Design the moving jaw of a plier-type clamp. Datum is its pivot: x to the rear, y towards the work.

At (0, 0) it turns on a 5.9 mm rivet between cheeks 8 mm apart. At (-6, -44.5) the moving handle, also 8 mm inside, drives it through another 5.9 mm rivet with up to 4.5 kN, mainly forwards. At (-111, -31) it carries a tilting pad on a 5 mm rivet. The pad's ears are 8.2 mm apart and its floor lies 11.5 mm beyond the rivet's axis; the jaw must stop the pad at 25° each way. The work pushes back with 1.3 kN along -y.

A return spring hooks on at (2, -26) and pulls towards (73, 8); its loop straddles up to 3.4 mm. A bar's root fills x = -30.5 to -5.5 above y = -2, hollowed to 10.5 mm round the pivot. Flanges on the work hang down to y = -45 between x = -85 and -35.

The jaw swings 13° towards the work and 35° away. 20,000 a year, for damp workshops.

The flange and the bar leave one way round: a C that drops from the pivot, runs forward below y = -61 and rises to the pad. The leg is 20 mm wide. With the load 91 mm from its middle it sees 118 N·m, or about 250 MPa, so I choose 42CrMo4, hardened to 46 HRC. Nickel plating guards it against the damp; it is baked straight afterwards, since steel this hard can crack from the hydrogen that plating leaves.

It is drop-forged with 5° draft from the middle plane, which suits the curved limb and 20,000 a year. The forging carries 1 mm of stock on each side. Facing brings it to 7.6 mm, leaving 0.2 mm a side between the cheeks. The pivot holes are 6.1 mm.

The front tip flares to 20 mm, and its rounded corners land on the pad's floor at 25°, so no separate stop is needed. At the spring's hole the ear is thinned to 3 mm, which lets the loop straddle it within the jaw's thickness. The boss round the pivot is kept small enough to turn inside the bar's hollow.

The model, in CadQuery:

```python
"""Jaw."""

from math import cos, radians, sin, tan
import cadquery as cq

JAW_PIVOT = (0, 0)
HANDLE_PIVOT = (-6, -44.5)
PAD_X = -111
JAW_EYE = (PAD_X, -31)
RIVET = 5
PIVOT = 6
HOLE_PLAY = 0.1
SHEET = 2
EYE_HEIGHT = 13.5  # from the pad rivet's axis to the underside of the pad's floor, which is SHEET thick
PAD_TILT = 25
LIMB_T, DRAFT, EDGE_R, FACE_STOCK = 7.6, 5, 1.5, 1
TIP_W, TIP_R = 20, 2  # the tip flares between the pad's ears, and its corners stop the pad's tilt
TIP_L = TIP_R + (EYE_HEIGHT - SHEET - TIP_R - (TIP_W / 2 - TIP_R) * sin(radians(PAD_TILT))) / cos(radians(PAD_TILT))
TIP_SIDE = [(7.5, -1, 8), (TIP_W / 2, 4.5, 3), (TIP_W / 2, TIP_L, TIP_R)]  # from the eye
TIP = [*TIP_SIDE, *[(-x, y, r) for x, y, r in TIP_SIDE[::-1]]]
JAW_BOSS = [(6, -13, 10), (12, 9, 8), (-8, 9, 7), (-9, -9.5, 4), (-30, -14, 4)]  # between the cheeks
JAW_OUTLINE = [(-119, -80, 24), (-10, -79, 15), (-10, -52, 2), (1, -50, 5), (2.5, -41, 10), (6, -35, 6), *JAW_BOSS, (-30, -61, 10), (-104.5, -63, 8),
               *[(PAD_X + x, JAW_EYE[1] + y, r) for x, y, r in TIP]]
EAR_AT, EAR_R, EAR_T, EAR_HOLE = (2, -26), 6.5, 3, 3
DEEP = 50  # length of the hole cutters, well over the jaw's thickness


def rounded(corners):
    """The closed line through these corners, each with its radius."""
    points = [cq.Vector(x, y) for x, y, _ in corners]
    arcs = []
    for i, (_, _, r) in enumerate(corners):
        corner = points[i]
        back = (points[i - 1] - corner).normalized()
        ahead = (points[(i + 1) % len(points)] - corner).normalized()
        half = back.getAngle(ahead) / 2
        reach = r / tan(half)
        middle = corner + (back + ahead).normalized() * (r / sin(half) - r)
        arcs.append((corner + back * reach, middle, corner + ahead * reach))

    line = cq.Workplane("XY").moveTo(arcs[-1][2].x, arcs[-1][2].y)
    for start, middle, end in arcs:
        line = line.lineTo(start.x, start.y).threePointArc((middle.x, middle.y), (end.x, end.y))
    return line.close()


def through(points, d):
    """Holes across the tool."""
    return cq.Workplane("XY").pushPoints(points).circle(d / 2).extrude(DEEP / 2, both=True)


def forged(corners, thickness):
    """Half a flat forging, drafted from its middle plane, with round edges."""
    return rounded(corners).extrude(thickness / 2, taper=DRAFT).faces(">Z").edges().fillet(EDGE_R)


def jaw_forging():
    recess = (  # thins the ear for the spring's hook
        cq.Workplane("XY", origin=(EAR_AT[0] + EAR_R, EAR_AT[1], EAR_T / 2))
        .slot2D(4 * EAR_R, 2 * EAR_R)
        .extrude(LIMB_T / 2, taper=-2 * DRAFT)
        .faces("<Z").edges().fillet(1)
    )
    return forged(JAW_OUTLINE, LIMB_T + 2 * FACE_STOCK).cut(recess).mirror("XY", union=True)


result = (
    jaw_forging()
    .intersect(cq.Workplane("XY").box(400, 400, LIMB_T))  # faced sides
    .cut(through([JAW_PIVOT, HANDLE_PIVOT], PIVOT + HOLE_PLAY))
    .cut(through([JAW_EYE], RIVET + HOLE_PLAY))
    .cut(through([EAR_AT], EAR_HOLE))
)
```
